A six-wheel robot's tub needs 200 side walls a year, each carrying three gear motors. Take the ground under the wall's middle as datum, x along the tub. Output shafts lie at x = 0, 167 high, and x = ±355, 177 high. Each motor's 100 mm round body passes through the wall 35 above its shaft, and four M6 screws hold it at (±48, -26) and (±46, 72) from the shaft. The floor, 4.76 thick with its underside 118 high, has 30 mm tabs at x = ±160 and folds up into end walls with outer faces at x = ±437. A flat rail lies on the top edge, 267.24 high, and brings 447 N of payload. A middle wheel, 78 mm outside the wall, can bring 925 N upward and 555 N sideways at the ground. Ground clearance must exceed 90 mm even when the tub tilts by 1.6°, and mass counts.

The wheel's moment on the wall is 555 x 0.167 + 925 x 0.078 = 165 N m. The 555 N also pulls the motor outward, so about the upper screws, 72 mm above the shaft, the moment is 165 + 555 x 0.072 = 205 N m. The motor's screws are 98 mm apart in height, so each of the lower two pulls about 1.05 kN. I take aluminium 5052, 4.76 mm thick, stiffened by the floor and rail that are welded to it; a loaded test must confirm it. A flat laser-cut plate does the job without bends.

The motor holes are 100.8 mm, which leaves the motor's body 0.4 mm all round. The M6 screws have only 0.3 mm all round in their 6.6 mm holes, so it is they that locate the motor. Over the end holes only 4.8 mm of wall remains, and the welded rail has to back it. Between each two motors a window down to height 205 saves about 0.12 kg. A 30 mm post in its middle cuts the rail's free span from 255 to 112 mm, and 30 mm radii ease the stress in the window's lower corners. The lower edge is at 112, and its ends are cut off by 50 mm at 45°, so that they ride over stones.

The model, in build123d:

```python
"""Side wall. Flat: x along the tub, y the height above the ground."""

from build123d import *

TYRE_R = 167
AXLE_PITCH = 355
MIDDLE_DROP = 10  # the middle pair stands lower, to ease turning on the spot
STATIONS = {"front": -1, "middle": 0, "rear": 1}
TUB_HALF_L = 447
TUB_TOP = 272
TUB_BOTTOM = 112
PLATE_T = 4.76
WALL_TOP = TUB_TOP - PLATE_T
WALL_CHAMFER = 50
WINDOW_START, WINDOW_SILL = 50, 205  # from each axle at the top edge
MULLION_W = 30  # carries the rail in the middle of each window
PAN_T = PLATE_T
PAN_UNDERSIDE = 118
FLOOR = PAN_UNDERSIDE + PAN_T
TAB_L, TAB_PLAY = 30, 0.3  # play on each side
M6_HOLE = 6.6
MOTOR_D, MOTOR_RISE, MOTOR_PLAY = 100, 35, 0.8
MOTOR_SCREWS = [(-48, -26), (48, -26), (-46, 72), (46, 72)]
MOTOR_AXIS = (0, MOTOR_RISE)
BATTERY_Y = 160


def axle_z(station):
    return TYRE_R + MIDDLE_DROP * abs(station)


with BuildPart() as wall:
    with BuildSketch() as outline:
        slope = WALL_TOP - WINDOW_SILL
        far = AXLE_PITCH - WINDOW_START
        half = [(TUB_HALF_L - WALL_CHAMFER, TUB_BOTTOM), (TUB_HALF_L, TUB_BOTTOM + WALL_CHAMFER), (TUB_HALF_L, WALL_TOP),
                (far, WALL_TOP), (far - slope, WINDOW_SILL), (WINDOW_START + slope, WINDOW_SILL), (WINDOW_START, WALL_TOP)]
        Polygon(*half, *[(-x, y) for x, y in half[::-1]], align=None)
        with Locations(*[(end * AXLE_PITCH / 2, WALL_TOP) for end in (-1, 1)]):
            Rectangle(MULLION_W, slope, align=(Align.CENTER, Align.MAX))
        for height, radius in ((TUB_BOTTOM, 40), (TUB_BOTTOM + WALL_CHAMFER, 10), (WINDOW_SILL, 30)):
            fillet(outline.vertices().filter_by_position(Axis.Y, height - 0.1, height + 0.1), radius)
        for station in STATIONS.values():
            with Locations((station * AXLE_PITCH, axle_z(station))):
                with Locations(MOTOR_AXIS):
                    Circle((MOTOR_D + MOTOR_PLAY) / 2, mode=Mode.SUBTRACT)
                with Locations(*MOTOR_SCREWS):
                    Circle(M6_HOLE / 2, mode=Mode.SUBTRACT)
        with Locations(*[(end * BATTERY_Y, FLOOR - PAN_T / 2) for end in (-1, 1)]):
            Rectangle(TAB_L + 2 * TAB_PLAY, PAN_T + 2 * TAB_PLAY, mode=Mode.SUBTRACT)
    extrude(amount=PLATE_T)

result = wall.part
```
